An air jet blows molten solder off a robot's iron down into a box, and this part catches it there. The box has a flat floor and is 48 mm wide inside. Its front block has a magnet set flush in its face, 6 mm in diameter and centred 15 mm above the floor. The rear wall's inner face is 120 mm behind that face; the wall is 8 mm thick and starts 21 mm above the floor. An operator pulls the part out backwards by finger, without tools, and empties it, perhaps daily. The magnet alone must keep it in against the air blast. Yearly number: 300.

The magnet decides the material: the tray must be magnetic and still resist flux, so it is 430 stainless, 1 mm thick. Solder hardly sticks to it, so the waste tips out.

It is one laser-cut blank with four walls bent up and a lip bent outward. At 47 mm it has 0.5 mm to each side of the box, and at 20 mm high it passes 1 mm under the rear wall. That height also covers the whole magnet, whose upper edge is at 18 mm. The front wall lies flat against it.

With its lip the tray is 156 mm long, so 28 mm stands out behind the box, with a hole that a finger can hook. It holds about 0.1 litre.

The jet decides where the end wall stands. It slants backwards and meets the rear wall about 20 mm above the floor, at its lower edge, so part of the blast passes under the wall. An end wall 14 mm behind the box would be simpler to pull, but would leave a 13 mm opening in front of it, through which molten solder could fly out. So the end wall's outer face is 126 mm from the front wall's, and it stands under the rear wall. The jet meets it about 17 mm up, just below the lip's bend. The jet also slants sideways and meets it about 22 mm off centre, right at a corner. So the end wall is 47 mm wide and covers the ends of the side walls, which reach to within 0.2 mm of it; between its two bends that leaves only this, and above it the 1 mm under the rear wall. The end wall's top is bent outward into a lip 30 mm long, with a 20 mm hole for the finger, centred 16 mm behind the end wall.

The corners are not welded. Each at the front has a gap of nearly 2 mm, which saves an operation but lets fine dross through, so the floor beneath needs a wipe now and then. The two at the rear are closed as above, except at the end wall's bends, where they too open to about 2 mm.

The model, in OpenSCAD:

```openscad
/* Dross tray. Walled all round, in magnetic stainless; its end wall stands under the box's rear wall, and a lip stands out behind, for a finger to pull */

$fn = 96;

BACK = 90;
FRONT = -90;
THIN = 1;
CLEANER_W = 52;
CLEANER_L = 140;
CLEANER_T = 2;
CLEANER_IN = CLEANER_W - 2 * CLEANER_T;
FRONT_T = 12;
TRAY_H = 20;
BACK_T = 8;  // the box's rear wall
CORNER_GAP = 0.2;  // between side walls and end wall
LIP_L = 30;
FINGER_D = 20;
FINGER_AT = 16;  // behind the end wall
eps = 0.01;

// A box between the given limits.
module block(x, y, z) {
    translate([x[0], y[0], z[0]])
        cube([x[1] - x[0], y[1] - y[0], z[1] - z[0]]);
}

// A rectangle between the given limits.
module patch(x, y) {
    translate([x[0], y[0]])
        square([x[1] - x[0], y[1] - y[0]]);
}

function span(size, middle = 0) = [middle - size / 2, middle + size / 2];

// The section of a bend: a quarter ring about the origin, right of it and below.
module bend(t, r) {
    intersection() {
        difference() {
            circle(r + t);
            circle(r);
        }
        patch([0, r + t], [-r - t, 0]);
    }
}

// A leg bent up by 90 degrees from a sheet on z = 0; edge is the middle of the line where the flat ends,
// out the angle in which the leg leaves it.
module flange(edge, out, length, height, t, r) {
    translate(edge)
        rotate([0, 0, out])
            rotate([90, 0, 0])
                linear_extrude(length, center = true) {
                    translate([0, r + t])
                        bend(t, r);
                    patch([-eps, eps / 10], [0, t]);  // into the flat
                    patch([r, r + t], [r + t, height]);
                }
}

flat = CLEANER_IN - 5;
ends = [2 * THIN, CLEANER_L - FRONT_T - BACK_T / 2];
wide = flat + 4 * THIN;  // width over the side walls
end = ends[1] + 2 * THIN;  // the end wall's outer face
low = 2 * THIN;  // between these heights the end wall is upright
high = TRAY_H - 2 * THIN;

difference() {
    union() {
        block(span(flat), ends, [0, THIN]);
        for (s = [0, 1])
            mirror([s, 0, 0]) {
                flange([flat / 2, (ends[0] + ends[1]) / 2, 0], 0, ends[1] - ends[0] - 1, TRAY_H, THIN, THIN);
                // Above its bend the side wall runs on, nearly to the end wall
                block([wide / 2 - THIN, wide / 2], [ends[1] - 1, end - THIN - CORNER_GAP], [low, TRAY_H]);
            }
        flange([0, ends[0], 0], FRONT, flat, TRAY_H, THIN, THIN);
        flange([0, ends[1], 0], BACK, flat, 3 * THIN, THIN, THIN);
        // Above its bend the end wall covers the ends of the side walls; its top is bent outward into the lip
        rotate([90, 0, 90])
            linear_extrude(wide, center = true) {
                translate([end + THIN, high])
                    rotate(180)
                        bend(THIN, THIN);
                patch([end - THIN, end], [low, high]);
                patch([end + THIN, end + LIP_L], [TRAY_H - THIN, TRAY_H]);
            }
    }
    translate([0, end + FINGER_AT, TRAY_H])
        cylinder(d = FINGER_D, h = 3 * THIN, center = true);
}
```
